Below each forward deck block of a 1,500 m underwater vehicle there is unused room that should give lift; two pieces are needed a year. Lengths run aft from a crosswise housing, widths outward from the upper rail, and depths down from the deck block's flat underside, to which the piece is attached. To starboard the room is 97 mm long, from leads that reach 2 mm past the housing to the next crossing cables, 127 mm wide and 149 mm deep. To port it is 137 mm long and at least 149 mm deep, but only 93 mm wide, because a probe stands there, and 91.7 mm at the probe's ties. Each deck block's underside has a 12 mm air vent, its centre 106.5 mm aft and 14 mm out, which must stay open. The only loads are the piece's own weight on deck and its lift in sea water. Temperatures go down to -20 °C.

The two rooms differ, but one is long where the other is wide. A block of 90 x 116 x 130 mm fits both: across the vehicle to starboard, and turned a quarter lengthwise to port. There it leaves 3 mm to the probe and 1.7 mm to its ties. One size means one saw setting and no left and right parts.

The block is syntactic foam of 385 kg/m³, since ordinary foam would crush at 15 MPa. It holds 1.34 litres and lifts 0.86 kg, which is under 9 N. Bonding its 90 x 116 mm top, all but a 14 mm groove, carries that easily and needs no holes, so apart from the groove all six faces stay plain saw cuts. The port block starts 5 mm aft of the housing, and with a plain top it would cover the whole air vent above it. So each block has a groove right across its top, 14 mm wide and 12 mm deep, parallel to the 90 mm edges and centred 14.5 mm from one of them. To port that end goes aft, and the glue stays out of the groove. It costs about 1% of the lift, and the two blocks stay alike.

The 130 mm depth leaves 19 mm above the nearest cable below.

CAD program (build123d, mm):

```python
"""Wing foam."""

from functools import cache
from build123d import *

LOWER_FOAM_X, LOWER_FOAM_T, WING_FOAM_W = (615, 705), 130, 116  # aft from the vehicle's nose, starting 5 mm behind the housing; the cables cross before and behind
HANGING = (Align.CENTER, Align.CENTER, Align.MAX)
WING_FOAM = (LOWER_FOAM_X[1] - LOWER_FOAM_X[0], WING_FOAM_W, LOWER_FOAM_T)
VENT_GROOVE = (14, 12, 14.5)  # width, depth, distance of its middle from the block's end; it keeps the deck block's air vent open to port


@cache
def make_wing_foam():
    """Bonded under the forward deck block; to port it lies lengthwise, beside the probe, with the grooved end aft.
    z = 0 is the bonded top, and x and y are centred on the block."""
    wide, deep, from_end = VENT_GROOVE
    with BuildPart() as foam:
        Box(*WING_FOAM, align=HANGING)
        with Locations((0, from_end - WING_FOAM_W / 2, 0)):
            Box(2 * WING_FOAM[0], wide, 2 * deep, mode=Mode.SUBTRACT)
    return foam.part


result = make_wing_foam()
```
